Two copper leaves grip a fuse blade, but warm copper relaxes. Design a spring that presses them together with about 65 N a side for years, at up to 40 °C ambient plus the heat of 100 A.

Take the top of the flat copper tail below the leaves as the datum, and the blade's middle plane as centre. The leaves' outer faces are about 4.8 mm from centre, with a 2.1 mm hole in each, 22.6 mm up. The leaves stand on legs that reach up to 10 mm from centre. The blade's lower edge is 11.1 mm up.

Along the fuse you have 3.1 mm, between a moulded post and a screw tip. Across it, stay within 29 mm, because the next live pole is close. The spring must clear the tail and go on after the leaves are formed. We use 200,000 a year.

The force has to reach both leaves from outside and get round the legs, so I bend an open ring from spring steel wire. Steel holds its force at temperatures where copper relaxes.

Fitted, the ring has a centreline radius of about 12 mm. It clears the tail by at least 0.4 mm and is about 26.5 mm wide outside, within the 29 mm. At the top, hooks of 5 mm radius turn the ends in to face the leaves.

The wire is 2.5 mm thick, which fits the 3.1 mm slot. The bottom of the ring is 21 mm below the tips, so 65 N gives a bending stress of 65 x 21 / 1.53 = about 890 MPa. Wire of this grade has a tensile strength of about 1,900 MPa. With 2 mm wire the stress would be over 1,700 MPa.

Fitted, the ring has its ends 8.7 mm apart. A ring wound to that shape would give almost none of the 65 N. That force springs the ends apart by about 1.9 mm, so I wind the bow 8 degrees further round, to a radius of 11.6 mm, which leaves the free ends 6.9 mm apart. The program draws this free shape.

A 0.6 mm chamfer cones each end. It enters the 2.1 mm hole by 0.4 mm and centres itself there, so the ring needs no other fastening.

CAD program (FreeCAD, mm):

```python
"""Ring spring. An open ring whose ends turn in to the leaves, drawn free, not as fitted.

Origin: its centre, about 13.7 mm above the top of the tail once fitted. X runs across the fuse, Y up and Z along it.
"""

import FreeCAD as App
import Part
from FreeCAD import Vector
from math import acos, cos, degrees, radians, sin, tan

SEAT_Z = 22
SHEET = 1.9
TWIST_Z = 31
TWIST_H = 13
LEAN = 3  # degrees that the free leaves lean in: about 5.5 apart, and under 5 with their ring (NH00 base)
WIRE = 2.5
RING_R = 12
HOOK_R = 5
RING_PLAY = 0.4
RING_PRELOAD = 8  # degrees that the free ring is wound tighter than the fitted one
TIP_Z = 46.5
TIP_CHAMFER, TIP_HOLE = 0.6, 2.1  # a coned end centres itself in a hole
BLADE_T = 6
TAIL_Z = SEAT_Z + SHEET
LEAF_Z = TWIST_Z + TWIST_H
JAW_Y = BLADE_T / 2
RING_Z = TAIL_Z + RING_PLAY + WIRE / 2 + RING_R
HOOK_ANGLE = degrees(acos((TIP_Z - RING_Z - HOOK_R) / (RING_R - HOOK_R)))
HOOK_Y = (RING_R - HOOK_R) * sin(radians(HOOK_ANGLE))
TIP_Y = JAW_Y + SHEET - (TIP_Z - LEAF_Z) * tan(radians(LEAN)) - (TIP_HOLE - WIRE) / 2 - TIP_CHAMFER
FREE_ANGLE = HOOK_ANGLE - RING_PRELOAD / 2
FREE_R = RING_R * (180 - HOOK_ANGLE) / (180 - FREE_ANGLE)  # the bow keeps its length of wire


def wire_path(side):
    """Points of one free end, from its tip to the bow; side is 1 or -1."""
    turn = radians(RING_PRELOAD / 2)  # the free end dips by this angle, and levels out when fitted
    full = radians(FREE_ANGLE)
    half = (full - turn) / 2
    x, y = (FREE_R - HOOK_R) * sin(full), (FREE_R - HOOK_R) * cos(full)  # the hook's centre
    hook_x, hook_y = x - HOOK_R * sin(turn), y + HOOK_R * cos(turn)
    end_l = HOOK_Y - TIP_Y
    return [
        Vector(side * (hook_x - end_l * cos(turn)), hook_y - end_l * sin(turn), 0),
        Vector(side * hook_x, hook_y, 0),
        Vector(side * (x + HOOK_R * sin(half)), y + HOOK_R * cos(half), 0),
        Vector(side * FREE_R * sin(full), FREE_R * cos(full), 0),
    ]


tip, hook, hook_mid, bow = wire_path(1)
tip_2, hook_2, hook_mid_2, bow_2 = wire_path(-1)
path = Part.Wire([
    Part.LineSegment(tip, hook).toShape(),
    Part.Arc(hook, hook_mid, bow).toShape(),
    Part.Arc(bow, Vector(0, -FREE_R, 0), bow_2).toShape(),
    Part.Arc(bow_2, hook_mid_2, hook_2).toShape(),
    Part.LineSegment(hook_2, tip_2).toShape(),
])
profile = Part.Wire([Part.Circle(tip, hook - tip, WIRE / 2).toShape()])
ring = path.makePipeShell([profile], True, False)
ends = [e for f in ring.Faces if isinstance(f.Surface, Part.Plane) for e in f.Edges]
ring = ring.makeChamfer(TIP_CHAMFER, ends)

result = ring
Part.show(result)
```
